- Rear wall of a gas fireplace's outer casing; timber framing may touch it.
- Measure from the face plane, the centreline and the underside of the casing.
- Floor and top pans, 0.9 mm sheet, 1067 mm apart over their outer faces. Their 15 mm flanges stand behind this wall, with inner faces 609 mm behind the face. Clearance holes at 0 and ±380 mm, 8 mm from the casing's underside and top.
- Side walls end 596 mm behind the face. Their inner faces converge at 15 degrees and would reach the 609 mm plane 457 mm from the centreline. Clearance holes 570 mm behind the face, at heights 78 and 887 mm.
- Screws are 4.2 mm tapping screws, driven from outside with no access behind.
- A combustion-air duct ends 553 mm behind the face.
- Yearly need: 1,200.

Screws come from outside and nobody can hold a nut, so this wall has to provide the thread. In flat 0.91 mm sheet a tapping screw has only that thickness to grip. The ten 3.2 mm holes are therefore drawn inward with a 0.9 mm collar, which doubles the grip to 1.8 mm. A turret punch makes holes and collars in one set-up.

The material is galvanised DX51D, bent on a press brake. Each vertical edge is folded forward through 75 degrees into a wing that lies flat against the inside of the tapered side wall. The wings reach 55 mm forward, which puts the side screws about 16 mm from the wing's free edge. They also stiffen a panel 915 mm wide.

The height is 1063 mm, so the wall drops between the two pans. The duct stays 55 mm away from the sheet.

CAD program (FreeCAD, mm):

```python
"""Casing back.

Y = 0 is this wall's outer face, 609.09 mm behind the face plane; Y runs rearward.
X is measured from the centreline and Z from the casing's underside.
"""

import math
import FreeCAD as App
import Part
from FreeCAD import Vector

THIN = 0.91
PILOT_HOLE = 3.2
SCREW_EDGE = 8
COLLAR_H = 0.9  # of the drawn holes that take tapping screws
HEIGHT, DEPTH, CASE_HALF, KINK, TAPER = 1067, 610, 573, 181, 15
CASE_BACK = DEPTH - THIN
BACK_LAP = 55
PAN_SCREW_X = (-380, 0, 380)
PAN_SCREW_Z = (SCREW_EDGE, HEIGHT - SCREW_EDGE)
BACK_SCREW_Y, BACK_SCREW_Z = 570, (78, 887)
SLOPE = math.tan(math.radians(TAPER))
OUT = (math.cos(math.radians(TAPER)), math.sin(math.radians(TAPER)))

kink = KINK - THIN * math.tan(math.radians(TAPER / 2))
half = CASE_HALF - THIN - (CASE_BACK - kink) * SLOPE
tip = half + BACK_LAP * SLOPE

# Bent sheet: outer corners from right to left, then the inner ones back
inner_half = half - THIN * math.tan(math.radians((90 - TAPER) / 2))
inner_tip = (tip - THIN * OUT[0], -BACK_LAP - THIN * OUT[1])
corners = [
    (tip, -BACK_LAP), (half, 0), (-half, 0), (-tip, -BACK_LAP),
    (-inner_tip[0], inner_tip[1]), (-inner_half, -THIN), (inner_half, -THIN), inner_tip,
]
points = [Vector(x, y, 2 * THIN) for x, y in corners]
profile = Part.Face(Part.makePolygon(points + points[:1]))
body = profile.extrude(Vector(0, 0, HEIGHT - 4 * THIN))
for y, radius in ((-THIN, THIN), (0, 2 * THIN)):
    bends = [
        e for e in body.Edges
        if e.BoundBox.ZLength > 1 and abs(e.CenterOfMass.y - y) < 1e-4
    ]
    body = body.makeFillet(radius, bends)

collars = []
holes = []

# Drawn holes for the floor and top pans
for x in PAN_SCREW_X:
    for z in PAN_SCREW_Z:
        collars.append(Part.makeCylinder(
            (PILOT_HOLE + THIN) / 2, COLLAR_H, Vector(x, -THIN, z), Vector(0, -1, 0)))
        holes.append(Part.makeCylinder(
            PILOT_HOLE / 2, 10, Vector(x, -5, z), Vector(0, 1, 0)))

# Drawn holes in the laps, placed from the outside of the casing's sides
screw_x = CASE_HALF - (BACK_SCREW_Y - KINK) * SLOPE
for side in (1, -1):
    normal = Vector(side * OUT[0], OUT[1], 0)
    for z in BACK_SCREW_Z:
        screw = Vector(side * screw_x, BACK_SCREW_Y - CASE_BACK, z)
        collars.append(Part.makeCylinder(
            (PILOT_HOLE + THIN) / 2, COLLAR_H, screw - normal * (2 * THIN), normal * -1))
        holes.append(Part.makeCylinder(PILOT_HOLE / 2, 10, screw - normal * 5, normal))

result = body.multiFuse(collars).cut(holes).removeSplitter()
Part.show(result)
```
